This cap closes the drive end of a 45 mm toy cube and holds two rollers against the table; 30,000 a year. From the cube's middle, with the skin at z=22.5 mm: the walls end at z=17, with a 30.4 mm long lip in the middle of each to z=18.5, lying 19.8–20.9 mm off the axis, and 3 mm seats at x,y=±19.2 (an M2 insert at 19.2, −19.2); the 11 x 24.5 mm rollers centre on x=−1.95, their 2 mm axles at y=±9.3, z=22.5 running from x=−17.3 to 15.7, with 6.3 mm pinions on the last 3.1 mm and a 27.9 mm gear between these about y=0, z=9.54; a carrier behind, ending at z=20 with 6.2 mm posts to z=22.5, closes 1.7 mm bearings at x=−15.25 and 11.35, with screw pilots at x=−12, −3, 8.2 and 1.9 mm dowel holes, each with three flats 0.8 mm off its axis, at x=−7.5, 2.6. A hand leans on the rollers with 100 N, and 90 N pulls a corner.

Windows, half-bearings and gear room all open along z, so a straight-pull mould makes the cap in PC without slides. The windows, 24.9 x 11.8 mm, leave 0.4 mm on each side of a roller and 0.4 mm of end float.

Four arched housings cover the axle ends. They rise 4.4 mm from the skin, 1.1 mm short of the table, and the two over the pinions clear them by 0.25 mm. A low hood clears the gear by 0.3 mm.

Leaning presses the axles into the carrier, and the load returns through three screws to the strip between the windows. Their heads are sunk 1.5 mm, and two 1.6 mm dowels locate the carrier.

One corner has the M2 screw, the others tapered pins with crush ribs, 3.2 mm across in the 3 mm seats. At an estimated 55 N each, to be tested, the far corner holds 55 + 2 × 27.5 = 110 N. Two rim notches let a blade lift it.

The part in CadQuery (millimetres):

```python
"""Roller cap."""

import math
import cadquery as cq

FACE = 22.5
EDGE_R = 4
WALL = 1.5
SEAM = 17
CORNER = 19.2  # axis of the edge tubes, pins and case screws
INSIDE = FACE - WALL
DRAFT = 1
PLAY = 0.05
FIT = 0.1  # play a side where mouldings slide together
LEAD = 0.3  # lead-in chamfers
LIP_END = 18.5
LIP_UNDER = 19.8
PIN_D, PIN_TIP_D, PIN_L = 2.9, 2.3, 6
PIN_FOOT = 1.65  # its corner block
CRUSH_RIBS, CRUSH_D, CRUSH_L, CRUSH_LEAD = 3, 3.2, 3.4, 1.2  # V ribs, 0.2 over the seat: only their edges give
PRY_OFF, PRY_W, PRY_H = 13, 3.6, 0.7  # two notches in the rim at -y take a 3 mm blade
BRACE_OFF, BRACE_TIP, BRACE_FOOT = 18.3, 13, 18.6  # two ribs tie each pin's block to the cap's face
EJECTOR_D, EJECTOR_H, EJECTORS = 3.3, 0.1, ((-10.5, 17.5), (10.5, 17.5), (-10.5, -17.5), (10.5, -17.5), (-17.5, -2))  # pads inside the roller cap
EDGE_BREAK = 0.25  # on the windows' long edges and round the screws' sinks
RIB_T, RIB_DRAFT, RIB_PITCH, RIB_IN, RIB_TIP, MID_RIB_IN = 1.15, 0.6, 8, 18.6, 16.3, 17.5
CASE_BOSS_R, CASE_SINK_D, CASE_SEAT, CASE_HOLE_D = 3.5, 4.8, 18.8, 2.3
FLANK = 10
ROLLER_OFF = 9.3
ROLLER_DEPTH = 22.5
WINDOW_X, WINDOW_W, WINDOW_R = (-14.4, 10.5), 11.8, 0.6
RIM_W, STRIP_UNDER = 1.2, 20
HOUSING_R, HOUSING_X, HOUSING_WALL, HOUSING_EDGE_R, HOUSING_DRAFT = 4.4, (-19.5, 17), 1, 0.7, 3
JOURNAL_L, JOURNAL_PLAY, END_FLOAT = 1.7, 0.2, 0.4
AXLE_D = 2
AXLE_X = (-17.3, 15.7)
SCREW_XS, SINK_D, SINK_DEEP = (-12, -3, 8.2), 4.4, 1.5
SCREW_HOLE_D = 2.2
DOWEL_XS = (-7.5, 2.6)
DOWEL_D = 1.6
DOWEL_L = 2
JOURNAL_XS = (WINDOW_X[0] - JOURNAL_L / 2, WINDOW_X[1] + JOURNAL_L / 2)
MODULE, GEAR_TEETH, PINION_TEETH = 0.55, 49, 9
GEAR_TIP_R = 13.95
GEAR_CLEAR = 0.3
CENTRES = MODULE * (GEAR_TEETH + PINION_TEETH) / 2
MOTOR_DEPTH = ROLLER_DEPTH - math.sqrt(CENTRES**2 - ROLLER_OFF**2)


def tan(degrees):
    return math.tan(math.radians(degrees))


def polar(radius, degrees):
    return radius * math.cos(math.radians(degrees)), radius * math.sin(math.radians(degrees))


def spun(part, degrees):
    """The part turned about z."""
    return part.rotate((0, 0, 0), (0, 0, 1), degrees)


def turned(*points):
    """A solid of revolution about z through (radius, z) points."""
    return cq.Workplane("XZ").polyline(points).close().revolve(360, (0, 0, 0), (0, 1, 0))


def drafted(x0, x1, y0, y1, z0, z1, angle=DRAFT, radius=0):
    """A block that has these sizes at z0 and narrows toward z1."""
    base = cq.Workplane("XY", origin=((x0 + x1) / 2, (y0 + y1) / 2, z0))
    if radius:
        base = base.placeSketch(cq.Sketch().rect(x1 - x0, y1 - y0).vertices().fillet(radius))
    else:
        base = base.rect(x1 - x0, y1 - y0)
    return base.extrude(z1 - z0, taper=angle)


def dome(inset):
    """The cube's end beyond the seam, inset from its skin."""
    size = 2 * (FACE - inset)
    beyond = cq.Workplane("XY", origin=(0, 0, SEAM)).rect(3 * FACE, 3 * FACE).extrude(FACE)
    return cq.Workplane("XY").box(size, size, size).edges().fillet(EDGE_R - inset).intersect(beyond)


def rib(foot):
    """Stands inside the skirt at +x; its finger backs a side's lip."""
    back, root = LIP_UNDER - FIT, INSIDE + WALL / 3
    return (
        cq.Workplane("XZ")
        .polyline([(foot, root), (RIB_IN, RIB_TIP), (back - LEAD, RIB_TIP), (back, RIB_TIP + LEAD), (back, LIP_END + LEAD),
                   (root, LIP_END + LEAD), (root, back), (back, root)])
        .close()
        .extrude(RIB_T, both=True)
        .intersect(drafted(0, 2 * FACE, -RIB_T / 2, RIB_T / 2, FACE, RIB_TIP - 1, RIB_DRAFT))
    )


def brace():
    """Runs along x from the pin's block at +x, +y, and dies out under the cap's face."""
    root = INSIDE + WALL / 3
    return (
        cq.Workplane("XZ", origin=(0, BRACE_OFF, 0))
        .polyline([(BRACE_TIP, root), (BRACE_TIP, INSIDE - LEAD), (CORNER - PIN_FOOT, BRACE_FOOT), (CORNER, BRACE_FOOT), (CORNER, root)])
        .close()
        .extrude(RIB_T, both=True)
        .intersect(drafted(0, FACE, BRACE_OFF - RIB_T / 2, BRACE_OFF + RIB_T / 2, FACE, SEAM, RIB_DRAFT))
    )


def pry_notch(x):
    """In the rim at -y."""
    return drafted(x - PRY_W / 2, x + PRY_W / 2, -FACE - 1, -INSIDE + LEAD, SEAM, SEAM + PRY_H, FLANK)


def cap_pin():
    """Tapered; it grips its seat with crush ribs."""
    crest, tip, rib_end = CRUSH_D / 2, SEAM - PIN_L, SEAM - CRUSH_L - CRUSH_LEAD
    star = []
    for i in range(CRUSH_RIBS):
        angle = 45 + i * 360 / CRUSH_RIBS
        star += [polar(crest / math.sqrt(2), angle - 45), polar(crest, angle), polar(crest / math.sqrt(2), angle + 45)]
    return (
        cq.Workplane("XY", origin=(0, 0, SEAM))
        .polyline(star)
        .close()
        .extrude(rib_end - SEAM)
        .intersect(turned((0, SEAM), (crest + PLAY, SEAM), (crest + PLAY, SEAM - CRUSH_L), (PIN_TIP_D / 2, rib_end), (0, rib_end)))
        .union(turned((0, tip), (PIN_TIP_D / 2, tip), (PIN_D / 2, SEAM), (0, SEAM)))
    )


def cap_blank():
    """The cap before its roller features: skirt, ribs, three pins and the screw's corner."""
    foot = CORNER - PIN_FOOT
    block = drafted(foot - 0.1, 2 * FACE, foot - 0.1, 2 * FACE, FACE, SEAM - 1, radius=PIN_FOOT)
    boss = turned((0, SEAM), (CASE_BOSS_R, SEAM), (CASE_BOSS_R + 0.1, FACE), (0, FACE))
    room = dome(WALL)
    for angle in (0, 90, 180):
        room = room.cut(spun(block, angle))
    room = room.cut(boss.translate((CORNER, -CORNER, 0)))

    blank = dome(0).cut(room)
    mid_rib, side_rib = rib(MID_RIB_IN), rib(RIB_IN - LEAD)
    for angle in (0, 90, 180, 270):
        blank = blank.union(spun(mid_rib, angle))
        for y in (-RIB_PITCH, RIB_PITCH):
            blank = blank.union(spun(side_rib.translate((0, y, 0)), angle))
    braces = brace().mirror((1, -1, 0), (0, 0, 0), union=True)
    for angle in (0, 90, 180):
        blank = blank.union(spun(braces, angle))
    pin = cap_pin()
    for x, y in ((CORNER, CORNER), (-CORNER, CORNER), (-CORNER, -CORNER)):
        blank = blank.union(pin.translate((x, y, 0)))
    return blank.cut(case_hole().translate((CORNER, -CORNER, 0)))


def case_hole():
    hole, sink = CASE_HOLE_D / 2, CASE_SINK_D / 2
    return turned((0, SEAM), (hole, SEAM), (hole, CASE_SEAT), (sink, CASE_SEAT), (sink + 0.1, FACE), (0, FACE))


def arch(radius, x0, x1, foot, crown=ROLLER_DEPTH, draft=HOUSING_DRAFT):
    """A round-topped vault along x, with leaning walls and ends, that stands on z = foot."""
    touch_y, touch_z = polar(radius, draft)
    half = touch_y + (crown + touch_z - foot) * tan(draft)
    spread = (FACE - foot) * tan(draft)
    return (
        cq.Workplane("YZ", origin=(x0 - 1, 0, 0))
        .moveTo(-touch_y, crown + touch_z)
        .lineTo(-half, foot)
        .lineTo(half, foot)
        .lineTo(touch_y, crown + touch_z)
        .threePointArc((0, crown + radius), (-touch_y, crown + touch_z))
        .close()
        .extrude(x1 - x0 + 2)
        .intersect(drafted(x0 - spread, x1 + spread, -FACE, FACE, foot, crown + radius + 1, draft))
    )


def housing(x0, x1, outer_end):
    return arch(HOUSING_R, x0, x1, FACE - WALL / 2).faces(outer_end).edges("not <Z").fillet(HOUSING_EDGE_R)


def hood(radius, x0, x1, foot):
    """The slice of a drum about the motor's axis that lies over z = foot, between the axles."""
    spread = (FACE - foot) * tan(HOUSING_DRAFT)
    return (
        cq.Workplane("YZ", origin=(0, 0, MOTOR_DEPTH))
        .circle(radius)
        .extrude(FACE, both=True)
        .intersect(drafted(x0 - spread, x1 + spread, -ROLLER_OFF, ROLLER_OFF, foot, MOTOR_DEPTH + radius + 1, HOUSING_DRAFT))
    )


def journal():
    """The bore of a split journal along x, with a lead-in at the split; it runs in silicone grease."""
    radius = (AXLE_D + JOURNAL_PLAY) / 2
    lead_in = (
        cq.Workplane("YZ")
        .polyline([(radius + 0.15, 0), (0.9 * radius, 0.3), (-0.9 * radius, 0.3), (-radius - 0.15, 0), (-0.9 * radius, -0.3), (0.9 * radius, -0.3)])
        .close()
        .extrude(JOURNAL_L, both=True)
    )
    return cq.Workplane("YZ").circle(radius).extrude(JOURNAL_L, both=True).union(lead_in)


def window():
    """Its long edges are broken."""
    half = WINDOW_W / 2
    return drafted(*WINDOW_X, -half, half, FACE, STRIP_UNDER, HOUSING_DRAFT, WINDOW_R).union(
        drafted(*WINDOW_X, -half - EDGE_BREAK, half + EDGE_BREAK, FACE, FACE - 2 * EDGE_BREAK, 45, WINDOW_R + EDGE_BREAK)
    )


x0, x1 = WINDOW_X
rows = [(0, ROLLER_OFF, 0), (0, -ROLLER_OFF, 0)]
room, reach = HOUSING_R - HOUSING_WALL, ROLLER_OFF + WINDOW_W / 2 + RIM_W
hood_r = GEAR_TIP_R + GEAR_CLEAR

cap = cap_blank()
for x in (-PRY_OFF, PRY_OFF):
    cap = cap.cut(pry_notch(x))
cap = cap.union(cq.Workplane("XY", origin=(0, 0, INSIDE - EJECTOR_H)).pushPoints(EJECTORS).circle(EJECTOR_D / 2).extrude(WALL / 3))
cap = cap.union(drafted(x0 - RIM_W, x1 + RIM_W, -reach, reach, INSIDE, STRIP_UNDER, HOUSING_DRAFT, RIM_W))
cap = cap.union(hood(hood_r + HOUSING_WALL, x1, HOUSING_X[1] - HOUSING_EDGE_R / 2, FACE))
for row in rows:
    cap = cap.union(housing(HOUSING_X[0], x0, "<X").translate(row))
    cap = cap.union(housing(x1, HOUSING_X[1], ">X").translate(row))
    cap = cap.cut(window().translate(row))
    cap = cap.cut(arch(room, AXLE_X[0] - END_FLOAT, x0 - JOURNAL_L - 2 * PLAY, STRIP_UNDER, draft=DRAFT).translate(row))
    cap = cap.cut(arch(room, x1 + JOURNAL_L + 2 * PLAY, HOUSING_X[1] - HOUSING_WALL, STRIP_UNDER, draft=DRAFT).translate(row))
    for x in JOURNAL_XS:  # the carrier's posts come up to the axle
        cap = cap.cut(drafted(x - JOURNAL_L, x + JOURNAL_L, -room + PLAY, room - PLAY, STRIP_UNDER, ROLLER_DEPTH).translate(row))
        cap = cap.cut(journal().translate((x, 0, ROLLER_DEPTH)).translate(row))
cap = cap.cut(hood(hood_r, x1 + JOURNAL_L + 4 * PLAY, HOUSING_X[1] - HOUSING_WALL - 2 * PLAY, STRIP_UNDER))

cap = (
    cap.copyWorkplane(cq.Workplane("XY", origin=(0, 0, FACE)))
    .pushPoints([(x, 0) for x in SCREW_XS])
    .cboreHole(SCREW_HOLE_D, SINK_D, SINK_DEEP, FACE - STRIP_UNDER)
)
sink_edge = turned((0, FACE - 2 * EDGE_BREAK), (SINK_D / 2 - EDGE_BREAK, FACE - 2 * EDGE_BREAK), (SINK_D / 2 + EDGE_BREAK, FACE), (0, FACE))
for x in SCREW_XS:
    cap = cap.cut(sink_edge.translate((x, 0, 0)))
dowel = turned((0, 0), (0, -DOWEL_L), (DOWEL_D / 2 - LEAD, -DOWEL_L), (DOWEL_D / 2, LEAD - DOWEL_L), (DOWEL_D / 2, 0))
for x in DOWEL_XS:
    cap = cap.union(dowel.translate((x, 0, STRIP_UNDER)))

result = cap
```
